- Closes the open side of a worm gearbox and carries one output bearing. Distances run outward from the wheel's middle, on the output axis.
- Housing: flat joint at 32, with a smooth 110 mm bore running 8 inward. Six M6 screws come through from the housing and reach 9 past the joint, at ±60, ±21 and at ±22, 60 below the axis.
- The housing's frame leaves 67 mm to each side and below.
- Ball bearing 68 x 15 from 32.5 to 47.5, then a 1 mm shim.
- Rotary seal 62 x 7, outer face at 56, on a 40 mm shaft.
- A torque arm may bolt on outside at 53: bore 75, eight M8 on a 90 circle, first hole at 22.5 degrees.
- Bearing load 9.8 kN radial and 0.6 kN outward; arm torque 190 Nm.
- Oil at up to 90 °C inside, dust outside. Yearly need: 20,000.

The bearing seat has to be true to the 110 mm register, so seat, spigot and joint face are turned on one die casting in A380.

The six screws lie 64 mm from the axis, right at the edge of a 128 mm disc. Three of the four arms, 132 mm over each pair, put metal round them. The threads are blind and lie outside the O-ring, so no screw hole can leak. The ring's 2 mm cord sits in a groove on the spigot with 1.55 mm of room, a squeeze of 22%.

Outside, a 75 mm pilot stands 3 mm above four pads with the eight M8 threads, 15 mm deep. Solid pads would be thick lumps that shrink and turn porous, so they are cored from behind between the holes. At least 3.5 mm stays round the bearing seat. A 30 degree lead-in at the seal bore lets the seal be pressed in from outside.

The model, in FreeCAD:

```python
"""Side cover."""

import math
import FreeCAD as App
import Part
from FreeCAD import Vector

STOCK, CORE_DRAFT, BLEND = 0.5, 2.5, 1
SPIGOT_PLAY, COVER_PLAY = 0.04, 0.1  # the housing's 110 mm bore is too large for the boring head and is milled, so the cover gets more play
LEAD_IN = 0.5 / math.tan(math.radians(30))
CORD_DEPTH = 1.55
CORD_SLOT = 2.7
FRAME_Y = 47
SEAT_Y = 32
CHAMBER_D = 110
FACE_Y, PILOT_Y, PILOT_D = 53, 56, 75
BOSS_R, FACE_R, FACE_W = 45.5, 52.5, 50
FACE_CIRCLE, FACE_THREAD, FACE_DRILL = 90, 15, 17.5
FACE_HOLES = [(FACE_CIRCLE / 2 * math.cos(a), FACE_CIRCLE / 2 * math.sin(a)) for a in (math.radians(22.5 + 45 * k) for k in range(8))]
DISC_R, DISC_Y, ARM, ARM_W, ARM_CORNER, PARTING_Y = 64, 43, 66, 64, 8, 40
SCOOP_R, SCOOP_W, SCOOP_FLOOR_W, SCOOP_BOSS_R, SCOOP_BOSS_Y = 60, 35, 20, 9, 42
COVER_SPIGOT, COVER_RING_Y, COVER_FLOOR = 7, 28.7, 30
COVER_SCREWS = [(way * x, z) for way in (-1, 1) for x, z in ((60, 21), (60, -21), (22, -60))]  # put in from behind
COVER_THREAD = 10.5
COVER_DRILL = 12
OUTPUT_BEARING, OUTPUT_BEARING_Y = (40, 68, 15), 32.5  # bore, outside, width; the rings that stand still slide in H7 seats
OUTPUT_SHIM = (55, 68, 1)  # made up to centre the wheel under the worm, and for the hub's end play
SHOULDER_Y = OUTPUT_BEARING_Y + OUTPUT_BEARING[2] + OUTPUT_SHIM[2]
SEAL_D = 62
RIB = 3.5
Z = Vector(0, 0, 1)


def lean(height, angle):
    return abs(height) * math.tan(math.radians(angle))


def revolved(*corners):
    """A body round Z from corners (r, z) or (r, z, fillet)."""
    points = [Vector(c[0], 0, c[1]) for c in corners]
    runs = []
    for i, corner in enumerate(corners):
        here = points[i]
        if len(corner) == 3:
            radius = corner[2]
            back = (points[i - 1] - here).normalize()
            onward = (points[(i + 1) % len(points)] - here).normalize()
            half = back.getAngle(onward) / 2
            reach = radius / math.tan(half)
            middle = here + (back + onward).normalize() * (radius / math.sin(half) - radius)
            runs.append((here + back * reach, middle, here + onward * reach))
        else:
            runs.append((here,))
    edges = []
    for run, following in zip(runs, runs[1:] + runs[:1]):
        if len(run) == 3:
            edges.append(Part.Arc(*run).toShape())
        edges.append(Part.LineSegment(run[-1], following[0]).toShape())
    return Part.Face(Part.Wire(edges)).revolve(Vector(), Z, 360)


def pin(r, root, tip, angle=CORE_DRAFT):
    """A boss or a core pin along Z that narrows from its root to its tip."""
    return revolved((0, root), (r, root), (r - lean(tip - root, angle), tip), (0, tip))


def placed(body, places):
    """Copies of a body, each turned to face away from the axis."""
    return [body.rotated(Vector(), Z, math.degrees(math.atan2(y, x))).translated(Vector(x, y, 0)) for x, y in places]


def arc(start, centre, end):
    """The shorter arc between two points."""
    a, b = start - centre, end - centre
    return Part.Arc(start, centre + (a + b).normalize() * a.Length, end).toShape()


def drafted(outline, root, tip, angle=CORE_DRAFT):
    """An outline drawn out along Z, narrowing from its root to its tip.

    The outline runs counter-clockwise: (start, None) for a line, (start, centre) for an arc.
    Inner corners open into cones."""
    base, height, inset = Vector(0, 0, root), Vector(0, 0, tip - root), lean(tip - root, angle)
    sides = []  # start, end, centre, inward normals at start and end
    for (start, centre), (end, _) in zip(outline, outline[1:] + outline[:1]):
        start, end = start + base, end + base
        if centre is None:
            inward = Z.cross((end - start).normalize())
            sides.append((start, end, None, inward, inward))
        else:
            centre = centre + base
            way = 1 if (start - centre).cross(end - centre).z > 0 else -1
            sides.append((start, end, centre, (centre - start).normalize() * way, (centre - end).normalize() * way))

    def is_inner(before, after):
        return before.cross(after).z < -1e-6

    def shift(before, after, own):
        if is_inner(before, after):
            return own * inset
        return (before + after) * (inset / (1 + before.dot(after)))

    faces, root_edges, tip_edges = [], [], []
    for i, (start, end, centre, first, last) in enumerate(sides):
        before, after = sides[i - 1][4], sides[(i + 1) % len(sides)][3]
        a = start + height + shift(before, first, first)
        b = end + height + shift(last, after, last)
        if centre is None:
            root_edges.append(Part.LineSegment(start, end).toShape())
            tip_edges.append(Part.LineSegment(a, b).toShape())
            faces.append(Part.Face(Part.makePolygon([start, end, b, a, start])))
        else:
            root_edges.append(arc(start, centre, end))
            tip_edges.append(arc(a, centre + height, b))
            p, q = start - centre, end - centre
            faces.append(Part.LineSegment(start, a).toShape().revolve(centre, p.cross(q), math.degrees(p.getAngle(q))))
        if is_inner(last, after):
            tip_edges.append(arc(b, end + height, end + height + after * inset))
            faces.append(Part.LineSegment(end, b).toShape().revolve(end, last.cross(after), math.degrees(last.getAngle(after))))
    faces.append(Part.Face(Part.Wire(root_edges)))
    faces.append(Part.Face(Part.Wire(tip_edges)))
    return Part.Solid(Part.Shell(faces))


def tapped(d, core, mouth, thread, depth):
    """A blind tapped hole with the point of a 140 degree drill; thread and depth are signed lengths along Z."""
    return revolved((0, mouth), (d / 2, mouth), (d / 2, mouth + thread), (core / 2, mouth + thread), (core / 2, mouth + depth),
                    (0, mouth + depth + math.copysign(lean(core / 2, 20), depth)))


def mirrored(half):
    return half + [(-x, z) for x, z in reversed(half)]


def cross_outline(disc, arm, width, corner=0):
    """A disc with four arms, square or round-cornered."""
    half = width / 2
    x = math.sqrt(disc ** 2 - half ** 2)
    if corner:
        quarter = [
            (Vector(x, -half, 0), None),
            (Vector(arm - corner, -half, 0), Vector(arm - corner, corner - half, 0)),
            (Vector(arm, corner - half, 0), None),
            (Vector(arm, half - corner, 0), Vector(arm - corner, half - corner, 0)),
            (Vector(arm - corner, half, 0), None),
        ]
    else:
        quarter = [(Vector(x, -half, 0), None), (Vector(arm, -half, 0), None), (Vector(arm, half, 0), None)]
    quarter.append((Vector(x, half, 0), Vector()))
    outline = []
    for k in range(4):
        turn = App.Rotation(Z, 90 * k)
        outline += [(turn.multVec(start), None if centre is None else turn.multVec(centre)) for start, centre in quarter]
    return outline


def side_face(root, tip):
    """The side face: a ring with four pads."""
    pads = drafted(cross_outline(BOSS_R, FACE_R + 1, FACE_W), root, tip, 2)
    return pads.common(pin(FACE_R, root, tip, 2).rotated(Vector(), Z, 45))


def pockets(reach, root, tip, start=0):
    """Four cores between the bosses of a side face's holes, round the wall of the bearing seat."""
    wall, boss, blend = OUTPUT_BEARING[1] / 2 + RIB, 7, 1.6
    hole = Vector(FACE_HOLES[0][0], FACE_HOLES[0][1], 0)
    # centres of the corner fillets at the wall and at the outer arc
    x = wall + blend
    inner = Vector(x, hole.y - math.sqrt((boss + blend) ** 2 - (hole.x - x) ** 2), 0)
    r, circle = reach - blend, FACE_CIRCLE / 2
    a = math.radians(22.5) - math.acos((r ** 2 + circle ** 2 - (boss + blend) ** 2) / (2 * r * circle))
    outer = Vector(r * math.cos(a), r * math.sin(a), 0)

    def flipped(v):
        return Vector(v.x, -v.y, 0)

    share = boss / (boss + blend)
    points = [outer * (reach / r), hole + (outer - hole) * share, hole + (inner - hole) * share, Vector(wall, inner.y, 0)]
    centres = [outer, hole, inner]
    outline = list(zip(points, centres + [None]))
    outline += [(flipped(p), flipped(c)) for p, c in zip(points[::-1], centres[::-1] + [Vector()])]
    core = drafted(outline, root, tip, 2)
    core = core.makeFillet(0.6, [e for e in core.Edges if e.BoundBox.ZMin > tip - 0.01])
    return [core.rotated(Vector(), Z, start + 90 * k) for k in range(4)]


def joint_groove(inner, mouth, floor, boss):
    """Cores out a face of the joint between cover and housing, round the bosses of its screws."""
    groove = revolved((inner, mouth), (DISC_R - 3, mouth), (DISC_R - 3.4, floor, 0.8), (inner + 0.4, floor, 0.8))
    x, y = COVER_SCREWS[3]
    groove = groove.rotated(Vector(), Z, math.degrees(math.atan2(y, x)))  # the seam goes under a boss
    return groove.cut(placed(pin(boss, floor, mouth), COVER_SCREWS))


def pilot_boss():
    r, face, top = PILOT_D / 2 + STOCK, FACE_Y + STOCK, PILOT_Y + STOCK
    return revolved((0, FACE_Y), (r + 1.3, FACE_Y), (r + 1.3, face), (r + 0.2, face, BLEND), (r, top), (0, top))


def hub_cores(inside, reach):
    """What the die cores out of a side face: bearing seat with its lead-in, seal bore, a pocket under each pad and the eight holes."""
    seat, seal, floor = OUTPUT_BEARING[1] / 2 - 0.3, SEAL_D / 2 - 0.3, SHOULDER_Y - STOCK
    cores = [revolved((0, inside), (seat + 1.3, inside), (seat, inside + 2.3), (seat - 0.5, floor, 0.8),
                      (seal, floor), (seal - 0.4, PILOT_Y + STOCK), (0, PILOT_Y + STOCK))]
    cores += pockets(reach, inside, FACE_Y - 4)
    cores += placed(pin(3.2, FACE_Y + STOCK, FACE_Y - FACE_DRILL - 2, 2), FACE_HOLES)
    return cores


def hub_cuts(inside):
    """The machining of a side face: pads, pilot, bearing seat, seal bore and eight M8."""
    pilot, seat, seal = PILOT_D / 2 - SPIGOT_PLAY / 2, OUTPUT_BEARING[1] / 2, SEAL_D / 2
    cuts = [revolved((0, inside), (seat, inside), (seat, SHOULDER_Y), (seal, SHOULDER_Y),
                     (seal, PILOT_Y - LEAD_IN), (seal + 0.5, PILOT_Y), (pilot, PILOT_Y), (pilot, FACE_Y), (FACE_R + 1, FACE_Y),
                     (FACE_R + 1, PILOT_Y + 1), (0, PILOT_Y + 1))]
    return cuts + placed(tapped(8, 6.8, FACE_Y, -FACE_THREAD, -FACE_DRILL), FACE_HOLES)


def cover_casting():
    """Z runs outward from the wheel's middle, and Y points up; the sizes named _Y are measured along Z."""
    joint, end, spigot = SEAT_Y - STOCK, SEAT_Y - COVER_SPIGOT - STOCK, CHAMBER_D / 2 + STOCK
    floor = DISC_Y - 3
    # the joint between cover and housing: a disc with four round-cornered arms
    casting = drafted(cross_outline(DISC_R, ARM, ARM_W, ARM_CORNER), PARTING_Y, joint, 2)
    casting = casting.fuse(pin(DISC_R, PARTING_Y, DISC_Y))
    casting = casting.fuse(drafted(cross_outline(FACE_R + 0.5, ARM, ARM_W), PARTING_Y, FRAME_Y, 2)).removeSplitter()

    # scoop in the upper arm
    section = [Vector(x, ARM, z) for x, z in mirrored([(SCOOP_FLOOR_W / 2, DISC_Y), (SCOOP_W / 2, FRAME_Y)])]
    scoop = Part.Face(Part.makePolygon(section + section[:1])).extrude(Vector(0, FACE_R - ARM, 0))
    casting = casting.cut(scoop.cut(pin(SCOOP_R, DISC_Y, FRAME_Y, 4)))

    # round boss in the scoop
    boss = Part.makeCylinder(SCOOP_BOSS_R, SCOOP_R - FACE_R + 2, Vector(0, SCOOP_R, SCOOP_BOSS_Y), Vector(0, -1, 0))
    casting = casting.fuse(boss.common(pin(SCOOP_R - 0.3, FRAME_Y, FACE_Y, 4)))

    casting = casting.fuse(side_face(FRAME_Y, FACE_Y + STOCK))
    casting = casting.fuse(pilot_boss())
    casting = casting.fuse(pin(spigot + 0.3, joint, end)).removeSplitter()

    # the back is cored out between the bosses
    back = revolved((0, end), (spigot - 3.7, end), (spigot - 4, COVER_FLOOR), (0, COVER_FLOOR))
    back = back.fuse([joint_groove(spigot + 0.3, joint, floor, 5.9)]
                     + pockets(spigot - 4.5, COVER_FLOOR, floor - 0.5, 45)
                     + pockets(BOSS_R - 2.5, COVER_FLOOR, FACE_Y - 4, 45))
    back = back.fuse(placed(pin(4, joint, DISC_Y), [(way * (ARM_W - 16) / 2, ARM - 7.5) for way in (-1, 1)]))
    back = back.fuse(placed(pin(2.3, joint, SEAT_Y + COVER_THREAD), COVER_SCREWS))
    casting = casting.cut(back)
    return casting.cut(hub_cores(COVER_FLOOR, spigot - 4.5)).removeSplitter()


def spigot_cut(d, play, face, end, ring, reach):
    """The turning of a joint face and its spigot, with lead-in and O-ring groove; the spigot points to -Z."""
    r, a, b = (d - play) / 2, ring - CORD_SLOT / 2, ring + CORD_SLOT / 2
    return revolved((0, end - 1), (reach, end - 1), (reach, face), (r, face), (r, b), (d / 2 - CORD_DEPTH, b), (d / 2 - CORD_DEPTH, a), (r, a),
                    (r, end + 1), (r - 0.5, end), (0, end))


casting = cover_casting()
cover = casting.cut(spigot_cut(CHAMBER_D, COVER_PLAY, SEAT_Y, SEAT_Y - COVER_SPIGOT, COVER_RING_Y, 80))
cover = cover.cut(hub_cuts(COVER_FLOOR))
cover = cover.cut(placed(tapped(6, 5, SEAT_Y, COVER_THREAD, COVER_DRILL), COVER_SCREWS))

result = cover.removeSplitter()
Part.show(result)
```
